- Stub axle for a roller at the end of a scissor table's arm.
- Datum: the arm's outer face.
- Arm: 15 mm plate with a reamed 25 mm hole.
- Roller: 26 mm wide, on a PTFE-lined bush of 25 mm bore. It must not rub on the arm and needs about 0.5 mm of end play.
- A 6 x 50 mm spring pin across the axle keeps the roller on.
- A fixed wall stands 41 mm outside the datum.
- Load: up to 5.5 kN at the payload, 6.7 kN at 1.25 times it, at the roller's middle. Slow rolling, back and forth.
- Grit and water.
- Make 240 a year.

Strength is easy here: 6.7 kN x 15 mm is 100 N m, or 66 MPa in a 25 mm axle. Wear decides. The lined bush wants a hard, smooth journal in wet grit, so the stub is C45, turned, induction hardened where the bush runs, ground to 24.94 and chromed.

The inner end is 25.05 over the arm's 15 mm, for a press fit in the reamed hole. A 34 mm collar, 2 thick, stops it at the arm's face and keeps the roller off the plate.

The 6 mm cross hole sits at 31.5, so the spring pin's near side is at 28.5 and leaves the roller 0.5 mm. Total reach is 38: 3.5 mm of steel beyond the hole, and 3 mm clear of the wall.

CAD program (build123d, mm):

```python
"""Roller stub."""

from build123d import *

ROLLER_W = 26
ARM_T = 15
PIN_D = 25
SPRING_PIN = (6, 50)
STUB_COLLAR, STUB_L = 2, 38
STUB_PIN = STUB_COLLAR + ROLLER_W + 0.5 + SPRING_PIN[0] / 2


def half_section(*points):
    """The section of a turned piece from (diameter, z); a third number chamfers that corner."""
    with BuildSketch(Plane.XZ) as sketch:
        Polygon(*[(p[0] / 2, p[1]) for p in points], align=None)
        for p in points:
            if len(p) > 2:
                chamfer(sketch.vertices().sort_by_distance((p[0] / 2, p[1]))[0], p[2])
    return sketch.sketch


def holes(d, places, depth=None):
    with Locations(*places):
        Hole(d / 2, depth)


def facing(point, way, x_way=(1, 0, 0)):
    return Location(Plane(point, x_dir=x_way, z_dir=way))


def rearward(x, y, z):
    return facing((x, y, z), (1, 0, 0), (0, 1, 0))


d, press = PIN_D - 0.06, PIN_D + 0.05
with BuildPart() as stub:
    revolve(half_section((0, -ARM_T), (press, -ARM_T, 1), (press, 0), (34, 0), (34, STUB_COLLAR), (d, STUB_COLLAR), (d, STUB_L, 1), (0, STUB_L)))
    holes(SPRING_PIN[0], [rearward(0, 0, STUB_PIN)])

result = stub.part
```
